Design the hub-side half of a folding joint in a drone's arm. All positions run from the centre of the joint's face, back toward the hub.

- Arm tube: 35 mm, ending 14 mm back.
- A squeezing band, 40.15 mm bore and 27 mm long, ends 54.5 mm back. A level M4 bolt crosses band and tube at 41 mm.
- Hinge pin: 6 mm m6, 30 mm long, upright, in the face's plane and 12 mm to one side.
- The other half's knuckle: 14 mm across and 19.4 mm long, with a bush 19.7 mm long.
- Locking nut: M45 x 1.5, engaged over the first 15 mm. Its 45.4 mm skirt reaches back 23 mm and seals on a 2 mm O-ring.
- An 11 mm cable sleeve passes through, 4.8 mm from the centre away from the pin and 8.2 mm below.
- Fold: 105 degrees.
- Load: 150 N upward, 458 mm beyond the face.
- Outdoors, with pesticide; 3,000 a year.

Knuckles, pocket and cable way would be slow to mill from solid, and 3,000 a year pays for a die. The socket is cast in A380. Sleeve, bore, thread and groove are then turned, and the pin's hole is reamed.

- The tube's bore is 35.15 mm and the sleeve 40 mm outside. A 2 mm slit lets the band close it on the tube.
- At the band's front end the load gives 150 x 0.486 = 73 N·m. The sleeve's 2,540 mm³ takes that at about 29 MPa, even without the tube's help.
- Two cheeks stand either side of a 20 mm pocket. Each grips 5 mm of the pin in a 5.98 mm hole.
- Beyond the pin the face is bevelled 52.5 degrees, this half's share of the fold.
- The O-ring's groove is 42.2 mm at its root. It leaves 1.6 mm for the 2 mm cord, a 20% squeeze.
- The cable way is flat on the pin's side, and its mouth is rounded 1.5 mm to spare the sleeve.

The part in build123d (millimetres):

```python
"""Inner socket. z = 0 is the joint's face, and the hub lies toward -z; y is up, and the pin is on the +x side."""

import math
from typing import NamedTuple
from build123d import *

UP = (Align.CENTER, Align.CENTER, Align.MIN)
PITCH = {3: 0.5, 4: 0.7, 5: 0.8, 6: 1}  # ISO metric coarse
MINUS_Y = (0, -1, 0)


def sin(angle):
    return math.sin(math.radians(angle))


def cos(angle):
    return math.cos(math.radians(angle))


def tan(angle):
    return math.tan(math.radians(angle))


class Bore(NamedTuple):
    """A hole from its mouth. kind: "plain", "reamed", "tapped" (through) or "blind" (tapped, and drilled two pitches deeper)."""

    at: tuple
    along: tuple
    d: float
    depth: float
    kind: str = "plain"


FOLD_X = 357
TUBE_D = 35
SLIP, LEAD_IN = 0.15, 0.5  # an open clamp or socket is so much wider than its tube, whose ends are chamfered
TUBE_SEAT_R = (TUBE_D + SLIP) / 2
SLIT = 2
FOLD_RANGE, FOLD_OFFSET = 105, 12  # the pivot lies inside the collar, beside the leads
FOLD_PIN_D = 6
KNUCKLE_R = 7
KNUCKLE_HALF = 10
KNUCKLE_PLAY = 0.3
KNUCKLE_POCKET = 9.7
KNUCKLE_DRAFT = 0.7
SLEEVE_D = 40
FOLD_THREAD = 45
FOLD_FLANGE_D = 51
JOINT_D = 43
FOLD_SEAL_ROOT_D = 42.2
FOLD_GROOVE = (-21.7, -19)
FOLD_WAY_D, FOLD_WAY_FLAT, FOLD_WAY_R, FOLD_END_WALL = 31, 2.3, 1.5, 10.5  # the way for the loom, with a rounded mouth
INNER_LENGTH = 54.5
INNER_FLOOR = 14
OUTER_LENGTH = 87
FLANGE_BACK = 27.5
FLANGE_FRONT = 24.5
INNER_SKIN = [(SLEEVE_D / 2 - LEAD_IN, -INNER_LENGTH), (SLEEVE_D / 2, LEAD_IN - INNER_LENGTH), (SLEEVE_D / 2, -FLANGE_BACK), (FOLD_FLANGE_D / 2, -FLANGE_BACK),
              (FOLD_FLANGE_D / 2, -FLANGE_FRONT), (FOLD_THREAD / 2, -FLANGE_FRONT), (FOLD_THREAD / 2, FOLD_GROOVE[0]),
              *[(FOLD_SEAL_ROOT_D / 2, z) for z in FOLD_GROOVE], (FOLD_THREAD / 2, FOLD_GROOVE[1]), (FOLD_THREAD / 2, -1), (FOLD_THREAD / 2 - 1, 0)]
BAND_LENGTH = 27
BAND_XS = (FOLD_X - INNER_LENGTH + BAND_LENGTH / 2, FOLD_X + OUTER_LENGTH - BAND_LENGTH / 2)  # middles of the two bands and of their cross bolts


def cross_bores(across, z, d=4.2, depth=5):
    """A bolt's hole through both walls of a tube or socket."""
    return [Bore((s * across / 2, 0, z), (-s, 0, 0), d, depth) for s in (1, -1)]


INNER_SOCKET_BORES = cross_bores(SLEEVE_D, BAND_XS[0] - FOLD_X) + [Bore((FOLD_OFFSET, FOLD_THREAD / 2, 0), MINUS_Y, FOLD_PIN_D - 0.02, FOLD_THREAD, "reamed")]


def drill(bores):
    for b in bores:
        with Locations(Plane(b.at, z_dir=b.along)):
            Cylinder(b.d / 2, b.depth, align=UP, mode=Mode.SUBTRACT)
            if b.kind == "blind":
                Cylinder((b.d - PITCH[b.d]) / 2, b.depth + 2 * PITCH[b.d], align=UP, mode=Mode.SUBTRACT)


def turned(outline, mode=Mode.ADD):
    """Revolves (radius, z) corners about z."""
    with BuildSketch(Plane.XZ) as half:
        Polygon(*outline, align=None)
    revolve(half.sketch, Axis.Z, mode=mode)


def drafted(width, length, radius, z0, z1, draft, at=(0, 0), mode=Mode.ADD):
    """A block with round corners that narrows from z0 to z1."""
    lean = abs(z1 - z0) * tan(draft)
    with BuildSketch(Plane.XY.offset(z0)) as foot:
        with Locations(at):
            RectangleRounded(width, length, radius)
    with BuildSketch(Plane.XY.offset(z1)) as top:
        with Locations(at):
            RectangleRounded(width - 2 * lean, length - 2 * lean, radius - lean)
    loft([foot.sketch, top.sketch], ruled=True, mode=mode)


def tapered(d, z0, z1, draft=1.0, at=(0, 0), mode=Mode.ADD):
    """A boss or core pin, d across at z0, that narrows toward z1."""
    with Locations(Plane((*at, z0), z_dir=(0, 0, z1 - z0))):
        Cone(d / 2, d / 2 - abs(z1 - z0) * tan(draft), abs(z1 - z0), align=UP, mode=mode)


def socket_bore(length, floor):
    return [(0, -FOLD_END_WALL), (FOLD_WAY_D / 2, -FOLD_END_WALL), (FOLD_WAY_D / 2 + 0.3, -floor), (TUBE_SEAT_R, -floor), (TUBE_SEAT_R, LEAD_IN - length),
            (TUBE_SEAT_R + LEAD_IN, -length)]


def fold_way():
    """The loom's way through a socket's end, flat on the pivot's side."""
    with BuildPart() as way:
        tapered(FOLD_WAY_D, -FOLD_END_WALL, 0, 2)
        split(bisect_by=Plane((FOLD_WAY_FLAT, 0, 0), z_dir=(cos(2), 0, sin(2))), keep=Keep.BOTTOM)
    return way.part


INNER_POCKETS = [(-KNUCKLE_HALF, KNUCKLE_HALF)]
outline = [*INNER_SKIN, (0, 0), *socket_bore(INNER_LENGTH, INNER_FLOOR)]
pockets = INNER_POCKETS
slit_side = -1
bores = INNER_SOCKET_BORES

length, half = -min(z for r, z in outline), FOLD_RANGE / 2
with BuildPart() as socket:
    turned(outline)
    add(fold_way(), mode=Mode.SUBTRACT)
    fillet(socket.faces().sort_by(Axis.Z)[-1].inner_wires()[0].edges(), FOLD_WAY_R)
    with BuildSketch(Plane.XZ):
        Polygon((FOLD_OFFSET, 0), (FOLD_OFFSET + 12, -12 * tan(half)), (FOLD_OFFSET + 12, 0), align=None)
    extrude(amount=JOINT_D, both=True, mode=Mode.SUBTRACT)
    with BuildPart():
        with BuildSketch(Plane.XZ):
            with Locations((FOLD_OFFSET, 0)):
                Circle(KNUCKLE_R)
                Trapezoid(2 * (KNUCKLE_R + KNUCKLE_POCKET * tan(KNUCKLE_DRAFT)), KNUCKLE_POCKET, 90 - KNUCKLE_DRAFT, align=(Align.CENTER, Align.MAX))
        extrude(amount=JOINT_D / 2, both=True)
        tapered(JOINT_D - 0.3, -KNUCKLE_POCKET, KNUCKLE_R + 1, 1.5, mode=Mode.INTERSECT)
    over, room = (KNUCKLE_R + 1) * tan(KNUCKLE_DRAFT), KNUCKLE_R + 2 * KNUCKLE_PLAY
    for low, high in pockets:
        with BuildPart(mode=Mode.SUBTRACT):  # its floor leans as the other half's knuckle lies when folded
            drafted(20 + 2 * over, high - low + 2 * over, 0.5, KNUCKLE_R + 1, -KNUCKLE_POCKET, KNUCKLE_DRAFT, (FOLD_OFFSET - room + 10, (low + high) / 2))
            split(bisect_by=Plane((FOLD_OFFSET, 0, 0), z_dir=(-cos(FOLD_RANGE), 0, sin(FOLD_RANGE))).offset(-room))
    if slit_side:
        with BuildSketch(Plane.XZ):
            with Locations((0, -length)):
                SlotOverall(2 * BAND_LENGTH, SLIT, rotation=90)
        extrude(amount=-slit_side * SLEEVE_D, mode=Mode.SUBTRACT)
    drill(bores)

result = socket.part
```
